Please design the planet wheel for a 5:1 planetary stage. Three of them circle 15 mm from the gearbox axis, between a 24-tooth sun and a 96-tooth ring, both with spur teeth of module 0.5 and a 20 degree pressure angle. Each mesh should have 0.03 mm of backlash; sun and ring already give half of it.

The wheel turns on a drawn-cup needle bearing, 12 mm outside and 10 mm long, pressed into it. It runs between two thrust washers, 14 mm across, whose faces stand 12.3 mm apart.

At peak each mesh carries 250 N, and the wheel is loaded on both flanks as an idler. It turns on its pin at 1,600 rpm, at most 3,200, in grease. We need 6,000 a year and have no gear grinder.

The sun's pitch radius is 6 mm and the planet's centre lies at 15, which leaves 9 mm: 36 teeth of module 0.5. The same 9 mm reaches the ring's pitch radius of 24.

The face is 12 mm wide, so 0.3 mm of end play remains between the washers. At 250 N the tooth root sees about 250 / (12 × 0.5 × 0.38) = 110 MPa, which suits case-hardened 16MnCr5. The case is kept thin, about 0.1 mm, for such small teeth.

The teeth run straight through from face to face, so a hob can enter and leave freely. They are thinned by 0.015 mm for this wheel's half of the backlash, and stay as hobbed after hardening. Only the bore is ground then, to 11.98 mm, which grips the bearing cup. About 2.4 mm of steel is left between bore and tooth root. Both ends have 0.3 mm chamfers.

The part in CadQuery (millimetres):

```python
"""Planet gear."""

import math
import cadquery as cq

CUP_TIGHT = 0.02
PRESSURE_ANGLE = 20
MODULE = 0.5
PLANET_TEETH = 36
BACKLASH = 0.03
PLANET_W = 12
NEEDLE_BEARING_OD = 12


def polar(radius, degrees):
    return radius * math.cos(math.radians(degrees)), radius * math.sin(math.radians(degrees))


def involute(angle):
    return math.tan(angle) - angle


def half_tooth(teeth, radius, thinner):
    """Half the angle, in degrees, that a spur tooth takes up at that radius."""
    angle = math.radians(PRESSURE_ANGLE)
    here = math.acos(min(1, MODULE * teeth / 2 * math.cos(angle) / radius))
    return math.degrees((math.pi / 2 - thinner / MODULE) / teeth + involute(angle) - involute(here))


def tooth_space(teeth):
    """The space between two teeth of a spur gear, on +x."""
    pitch = MODULE * teeth / 2
    root, tip = pitch - 1.25 * MODULE, pitch + 1.1 * MODULE
    side = [polar(r, 180 / teeth - half_tooth(teeth, r, BACKLASH / 2)) for r in (root + 0.4 * MODULE, pitch, tip)]
    (x0, y0), (x1, y1), (x2, y2) = side
    return (
        cq.Workplane("XY")
        .moveTo(x0, -y0)
        .threePointArc((root, 0), (x0, y0))
        .threePointArc((x1, y1), (x2, y2))
        .lineTo(x2, -y2)
        .threePointArc((x1, -y1), (x0, -y0))
        .close()
    )


PLANET_TIP = MODULE * (PLANET_TEETH + 2)
PLANET_BORE = NEEDLE_BEARING_OD - CUP_TIGHT

space = tooth_space(PLANET_TEETH).extrude(PLANET_W).val()
spaces = (
    cq.Workplane("XY")
    .polarArray(0, 180 / PLANET_TEETH, 360, PLANET_TEETH)
    .eachpoint(lambda loc: space.moved(loc))
)

planet = (
    cq.Workplane("XY")
    .circle(PLANET_TIP / 2)
    .circle(PLANET_BORE / 2)
    .extrude(PLANET_W)
    .faces("|Z")
    .edges()
    .chamfer(0.3)
    .cut(spaces)
)

result = planet
```
